This part joins a robot's hollow vacuum stud to a replaceable rubber pad and passes the air. Heights run upwards from the top of the metal plate inside the pad.

Above: an M8 x 1 stud entering 8 to 12 mm, with a 13 mm sealing washer, tightened to 5 N m against a 38 mm open-ended wrench.

Below: the plate, 2.5 mm thick with a 14 mm bore. Rubber covers it up to +1.5, except in a 29 mm square opening with 3.5 mm corner radii. A rubber bead, 41 mm mean diameter and 1.2 mm wide, peaks at +1.9; squeeze that height by 15 to 25%. Four M4 screws on a 30 mm circle, on the square's diagonals, reach +5.5. Under the plate, a 17 mm hole is free to -6.

The pad pulls with 139 N and is fitted by feel. Limits: 50 mm diameter, +12, 40 g. We need 10,000 a year.

The mass limit rules out steel: this disc weighs 31 g in aluminium and would weigh 90 g in steel. I turn it from 6061-T6 bar, mill it, tumble it and anodise it.

A 28 mm square seat, 1.5 mm high, bears on the plate through the rubber's opening. That fixes the bead's squeeze at 0.4 / 1.9 = 21%, however hard the screws are driven. Below it a 13.7 mm pilot, 3 mm long with a 0.6 mm chamfer, finds the bore before the square has to line up. With the 7.5 mm disc they give a 12 mm port, enough for the longest stud.

The disc is 44.5 mm across, to cover the bead. The 38 mm flats are 6.5 mm deep and leave a full round ledge, 1 mm thick; cut through, they would open the seal, since the bead lies outside them.

The M4 threads are 6.6 mm deep for 5.5 mm of screw, and blind, so they cannot leak. Their 7.7 mm holes must end flat, as drawn, which leaves 1.3 mm of metal above them; the point of a common 118° drill would leave only 0.3 mm.

The model, in CadQuery:

```python
"""Adapter disc. Its underside is on z = 0, which is +1.5 in the brief's heights."""

import cadquery as cq

SKIN = 1.5  # rubber over the plate; the seat is as high
BORE_D = 14
SCREWS = 4
SCREW_D = 4
SCREW_CIRCLE, SCREW_START = 30, 45
DISC_D, DISC_T = 44.5, 7.5
RIM_CHAMFER, RIM_BREAK = 0.8, 0.2  # upper and lower edge
FLATS, FLAT_H = 38, 6.5  # for a 38 mm open-ended wrench
PORT_D = 8
PORT_SINK_D = 8.4
PILOT_H, PILOT_PLAY, PILOT_LEAD_IN = 3, 0.3, 0.6
SEAT_W, SEAT_R, SEAT_LEAD_IN = 28, 3, 0.4  # the plate is clamped on it, metal to metal, which sets the bead's squeeze
TAP_DRILL_D, TAP_DEPTH, DRILL_DEPTH = 3.3, 6.6, 7.7  # from the seat; blind, so that no air leaks
TAP_SINK_D = 4.4
PILOT_D = BORE_D - PILOT_PLAY
PILOT_END = -SKIN - PILOT_H


def screw_places(body):
    seat_plane = cq.Workplane("YX", origin=(0, 0, -SKIN))
    return body.copyWorkplane(seat_plane).polarArray(SCREW_CIRCLE / 2, SCREW_START, 360, SCREWS)


# Disc
disc = (
    cq.Workplane("XY")
    .circle(DISC_D / 2)
    .extrude(DISC_T)
    .faces(">Z")
    .chamfer(RIM_CHAMFER)
    .faces("<Z")
    .chamfer(RIM_BREAK)
)

# Seat
seat = (
    cq.Workplane("XY")
    .rect(SEAT_W, SEAT_W)
    .extrude(-SKIN)
    .edges("|Z")
    .fillet(SEAT_R)
    .faces("<Z")
    .chamfer(SEAT_LEAD_IN)
)

# Pilot
pilot = (
    cq.Workplane("XY", origin=(0, 0, -SKIN))
    .circle(PILOT_D / 2)
    .extrude(-PILOT_H)
    .faces("<Z")
    .chamfer(PILOT_LEAD_IN)
)
disc = disc.union(seat).union(pilot)

# Wrench flats
flats = (
    cq.Workplane("XY", origin=(0, 0, DISC_T))
    .rarray(1, FLATS + DISC_D, 1, 2)
    .rect(DISC_D, DISC_D)
    .extrude(-FLAT_H)
)
disc = disc.cut(flats)

# Port, countersunk at both ends
for end in (
    cq.Workplane("XY", origin=(0, 0, DISC_T)),
    cq.Workplane("YX", origin=(0, 0, PILOT_END)),
):
    disc = disc.copyWorkplane(end).cskHole(PORT_D, PORT_SINK_D, 90, DISC_T - PILOT_END)

# Blind threads
disc = screw_places(disc).cskHole(SCREW_D, TAP_SINK_D, 90, TAP_DEPTH)
disc = screw_places(disc).hole(TAP_DRILL_D, DRILL_DEPTH)

result = disc
```
